In a robot joint, one part must join the motor's magnet ring, the brake and an encoder ring to the hollow motor shaft. It turns at up to 3,030 rpm.

Heights are from the shaft's end face; minus is toward the gear.

- Shaft: steel, 24.03 mm across for its last 36 mm, bore 18. Nothing else holds the part on it.
- Magnet ring: bore 51, from −36.2 to −9.2, bonded.
- Brake stack: rings of 40 bore and 50 outside, pressed by a 300 N wave spring that rests at −5.6. A standard 40 mm shaft circlip holds them at −1.6. They slip at 2.7 N m.
- Encoder ring: bore 26, outside 39, 1.8 thick, resting at +2.0, bonded. The brake's rings go on before it, from the same end.
- A 16 mm cable tube passes through the middle at another speed.

The joint warms by up to 60 K. We make 300 a year.

Everything here is round and must run true to the shaft, so this is a turned part, with the bore and the magnets' seat cut in one chucking.

With no key or screw, it is pressed on. A 24 mm bore gives 0.03 mm of interference over 12 mm of length. That carries roughly 60 N m, where the brake asks 2.7. Aluminium would lose 0.017 mm of the 0.03 when warm, so I use C45. An inner shoulder stops on the shaft's end and sets all heights; its 19 mm hole leaves the cable tube 1.5 mm all round.

The seats step down toward the encoder: 50.96, 40 and 25.96 mm, so each ring slides on from its own end. A 55 mm collar between them locates the magnets on one side and carries the brake's spring on the other. Under the magnets the hub is hollowed to 45 mm, which leaves a 3 mm wall and saves 0.2 kg of spinning steel.

CAD program (build123d, mm):

```python
"""Large rotor hub. Z runs from the gear toward the encoder ring; the shaft's end face, the brief's zero, is at z = 28.19."""

import math
from dataclasses import dataclass
from build123d import *

LEAD = 0.5  # lead-in chamfer
EDGE = 0.3  # broken edge; every cut edge that a hand meets is broken so, or tumbled
SLIP = 0.04  # play of pilots and bonded seats, off the shaft
BEARING_FIT = 0.01  # k5 journals; the motor shaft's outer rings slide in G6 seats, all others are pressed in M7
SPIGOT = 1.5  # pilots of the gear flange and the toothed ring
POST_LOW, POST_MID = 15, 14
PLATE_T, BOARD_T = 1.9, 1.6
WAVE_HIGH = 1.5
FRICTION_T = 0.5
STAR_T = 1.52
PIN_HEAD_T = 2
READER_T = 3.2
READER_GAP = 0.2
CODE_RING_T = 1.8
READER_SHIMS = (0.3, 0.38, 0.46, 0.61, 0.76, 0.91)  # one under each reader, chosen at assembly, sets its gap
READER_SHIM = READER_SHIMS[3]
CODE_HUB_H = 10.5
PORT_BORE = 66


@dataclass
class Socket:
    """A side-entry board socket with its plug in. Its origin is the plug's end, where the wires leave along X."""
    piece: str
    size: tuple
    legs: tuple = ()  # x, y and hole


POWER = Socket("Power contact", (13, 4.5, 4.8), ((-11.5, 0, 1.5), (-8.5, 0, 1.5)))  # one to a wire, so that a finished lead passes the cable tubes
SMALL_SOCKETS = {pins: Socket(f"{use} socket", (7.2, wide, 4.4))  # each pin-out has a pin count of its own, so that no lead fits where it would do harm
                 for pins, use, wide in ((2, "Bus", 5.8), (3, "Brake", 7), (4, "Head", 8.3), (5, "Tool lead", 9.5), (6, "Signal", 10.8))}
BUS, BRAKE, HEAD_SUPPLY, TOOL_LEAD, SIGNAL = SMALL_SOCKETS.values()
WIRE_Z = 2.4
BUS_WIRE = 1.6
LINK_Y = -4.3
LINK_PITCH = 6.2
LINK_SPLAY = 20


class Large:
    """Joint of axes 1 to 3. Z runs to the cap, X out of the side port; they cross at the origin."""
    name = "Large"
    r, port_r, skirt, blend = 58, 57, -58.5, 9
    seam, seam_angle, cap_top, cap_round = 47, 12, 67.5, 10
    gear_size, gear_d, gear_pcd, screws, m = 25, 110, 102, 12, 4
    ring_d, ring_pcd, ring_z, ring_w, teeth_d = 85, 77, -53, 10, 64
    race_w, brim_t, rim_t, gear_screw, ring_screw = 19.5, 3, 5.5, 35, 25
    shaft_d, shaft_bore, wave_bore, bearing, bearing_d, bearing_w, seal_d, seal_w = 25, 18, 28.5, 6805, 37, 7, 32, 4
    stator_d, stack, winding, air_d, rotor_bore, stator_rim = 85, 23, 5.5, 63, 51, 2.2
    flange_d, face, flange_end, ring_screw_seat = 100, -64.5, -70.5, -60
    tube_d, tube_bore = 16, 13
    hub_room, brake_d, clip_t, clip_groove, star_root, star_tip = 45, 40, 1.75, 37.5, 26, 45
    pin_d, pin_head, pin_shank, pin_r, pin_angle = 5, 10, 15, 47.5, 180
    waves, wave_t, wave_force = 5, 0.5, 300  # the star slips at 2.7 N m, 270 N m at the joint
    motor_code, output_code, code_bearing, code_journal, code_seat = (39, 26), (44, 30), "F6704", 20, 27
    reader_rs, reader_angles, set_screw_angle = (14.5, 16), (250, 290), 203
    post_r, post_angles, post_top, flat = 50.5, (45, 135, 225, 315), 8, 43
    window = (14, -1, 30)  # half width, bottom, top
    wire, phase_wire, phase_y, phase_pitch = 2.8, 2, 8, 3.5
    motor_socket = Socket("Large motor socket", (23, 15.5, 5.3), (*((-21.5, y, 1.9) for y in (-3.5, 0, 3.5)), (-11.5, -6.5, 1), (-11.5, 6.5, 1)))
    link_x, link_reach, motor_at, brake_at = 42, 14, (42, 14.5, 0), (-42, 16, 270)


class Small:
    """Joint of axes 4 to 6."""
    name = "Small"
    r, port_r, skirt, blend = 38, 37.4, -44.5, 9
    seam, seam_angle, cap_top, cap_round = 27.5, 21, 56, 11
    gear_size, gear_d, gear_pcd, screws, m = 14, 70, 64, 8, 3
    ring_d, ring_pcd, ring_z, ring_w, teeth_d = 50, 44, -42, 6, 36
    race_w, brim_t, rim_t, gear_screw, ring_screw = 13.5, 2.5, 4, 25, 20
    shaft_d, shaft_bore, wave_bore, bearing, bearing_d, bearing_w, seal_d, seal_w = 17, 11, 19.5, 6803, 26, 5, 23, 3
    stator_d, stack, winding, air_d, rotor_bore, stator_rim = 50, 14, 4, 35, 26, 1.6
    flange_d, face, flange_end, ring_screw_seat = PORT_BORE - SLIP, -45.5, -56, -50
    tube_d, tube_bore = 10, 8
    hub_room, brake_d, clip_t, clip_groove, star_root, star_tip = 18, 25, 1.2, 23.9, 20, 26.6
    pin_d, pin_head, pin_shank, pin_r, pin_angle = 4, 8, 12, 28.5, 135
    waves, wave_t, wave_force = 3, 0.4, 75  # the star slips at 0.45 N m, 45 N m at the joint
    motor_code, output_code, code_bearing, code_journal, code_seat = (24.5, 15), (34, 20), "F6701", 12, 18
    reader_rs, reader_angles, set_screw_angle = (9.5, 11), (233, 273), 203
    post_r, post_angles, post_top, flat = 30.3, (60, 180, 300), 6, 25
    window = (11, -3, 26)
    wire, phase_wire, phase_y, phase_pitch = 1.6, 1.4, 6.2, 2.5
    motor_socket = Socket("Small motor socket", (19, 8.5, 7), (*((-18, y, 1.2) for y in (-2.5, 0, 2.5)), (-10.82, -2.5, 1.7), (-10.82, 2.5, 1.7)))
    link_x, link_reach, motor_at, brake_at = 21, 9, (24, 10, 0), (-25.2, -7.5, 90)


def polar(r, angle):
    return r * math.cos(math.radians(angle)), r * math.sin(math.radians(angle))


LINK = [("plus", POWER, -1), ("bus", BUS, 0), ("ground", POWER, 1)]


def wire_pitch(j):
    return (j.wire + BUS_WIRE) / 2 + 0.3


def centre_link(j, angle=0):
    """Three sockets, each of which faces the place where its wire goes into the cable tube."""
    sockets = {}
    for pole, kind, side in LINK:
        way = angle - side * LINK_SPLAY
        end = Vector(polar(side * wire_pitch(j), angle + 90)) - Vector(polar(j.link_reach + 2 * (kind is BUS), way))
        sockets[f"centre {pole}"] = (kind, (end.X, end.Y, way))
    return sockets


for j in (Large, Small):  # heights along the joint's axis, from the output to the cap
    j.race_z = j.ring_z + j.ring_w + 1
    j.brim_z = j.race_z + j.race_w
    j.rim_z = j.brim_z + j.brim_t
    j.seat = j.rim_z + j.rim_t
    j.bearing_seat = j.bearing_d + BEARING_FIT
    j.front_bearing = j.ring_z - LEAD - j.bearing_w
    j.rear_bearing = j.seat - j.seal_w - j.bearing_w
    j.stack_z = j.seat + SPIGOT + 1 + j.winding
    j.rotor_z, j.rotor_l = j.stack_z - 2, j.stack + 4
    j.deck = j.stack_z + j.stack + j.winding - 1.5
    j.wave_z = j.deck + 1.6
    j.star_z = j.wave_z + WAVE_HIGH + FRICTION_T
    j.clip_z = j.star_z + STAR_T + FRICTION_T
    j.pin_z = j.star_z - 1 - PIN_HEAD_T  # under the pin's head, brake released
    j.plate_z = j.deck + POST_LOW
    j.motor_code_z = j.plate_z - READER_SHIM - READER_T - READER_GAP - CODE_RING_T
    j.output_code_z = j.plate_z + PLATE_T + READER_SHIM + READER_T + READER_GAP
    j.shaft_top = j.motor_code_z - 2
    j.hub_top = j.plate_z + PLATE_T + CODE_HUB_H
    j.board_z = j.plate_z + PLATE_T + POST_MID
    j.boss_z = j.board_z + BOARD_T + j.post_top
    j.room_r, j.skirt_bore, j.ledge_d = j.r - 3.5, j.gear_d + 0.03, j.stator_d - 2 * j.stator_rim + 1
    j.tube_top, j.tube_seat = j.hub_top + 0.5, j.front_bearing - j.seal_w - j.flange_end - 2
    j.tube_l = j.tube_top - j.flange_end - 1
    j.riser, j.reader_riser, j.wire_z = j.room_r - 2.5, j.room_r - 4, j.board_z + BOARD_T + WIRE_Z
    j.seam_plane = Plane(Location((0, 0, j.seam), (0, -j.seam_angle, 0)))
    j.sockets = {  # kind, and x, y and turn on the drive board
        **{f"port {pole}": (kind, (j.link_x, LINK_Y + side * LINK_PITCH, 0)) for pole, kind, side in LINK},
        **centre_link(j), "motor": (j.motor_socket, j.motor_at), "brake": (BRAKE, j.brake_at),
        **{f"{use} encoder": (SIGNAL, (*polar(j.reader_riser - 5, angle), angle)) for use, angle in zip(("motor", "output"), j.reader_angles)}}


def corners(points):
    """An outline as (u, v, radius of the arc that leads here). A third number at a corner is its chamfer, or if negative its radius."""
    out = []
    for before, (u, v, *size), after in zip([points[-1], *points], points, [*points[1:], points[0]]):
        if not size:
            out.append((u, v, 0))
            continue
        a, b = ((Vector(p[:2]) - Vector(u, v)).normalized() for p in (before, after))
        back = size[0] if size[0] > 0 else -size[0] / math.tan(math.radians(a.get_angle(b)) / 2)
        radius = 0 if size[0] > 0 else math.copysign(size[0], a.cross(b).Z)
        out += [(u + a.X * back, v + a.Y * back, 0), (u + b.X * back, v + b.Y * back, radius)]
    return out


def outline(points, plane=Plane.XZ):
    path = corners(points)
    with BuildSketch(plane) as sketch:
        with BuildLine():
            for a, b in zip([path[-1], *path], path):
                RadiusArc(a[:2], b[:2], b[2]) if b[2] else Line(a[:2], b[:2])
        make_face()
    return sketch.sketch


def rotor_hub_profile(j):
    """Pressed on cold until its inner shoulder meets the shaft's end."""
    bore, seat, brake, code = (j.shaft_d - 1) / 2, (j.rotor_bore - SLIP) / 2, j.brake_d / 2, (j.motor_code[1] - SLIP) / 2
    collar, top, groove, web = max(seat + 2, brake + 4.5), j.motor_code_z + CODE_RING_T, j.clip_z + j.clip_t, j.rotor_z + j.rotor_l - 3
    return [(j.hub_room / 2, j.rotor_z, EDGE), (seat, j.rotor_z, LEAD), (seat, j.rotor_z + j.rotor_l), (collar, j.rotor_z + j.rotor_l), (collar, j.wave_z, EDGE),
            (brake, j.wave_z), (brake, j.clip_z - 0.1), (j.clip_groove / 2, j.clip_z - 0.1), (j.clip_groove / 2, groove), (brake, groove),
            (brake, j.motor_code_z, EDGE), (code, j.motor_code_z), (code, top, EDGE), (j.shaft_bore / 2 + 0.5, top), (j.shaft_bore / 2 + 0.5, j.shaft_top),
            (bore, j.shaft_top), (bore, web, EDGE), (j.hub_room / 2, web)]


j = Large

with BuildPart() as hub:
    revolve(outline(rotor_hub_profile(j)), Axis.Z)

result = hub.part
```
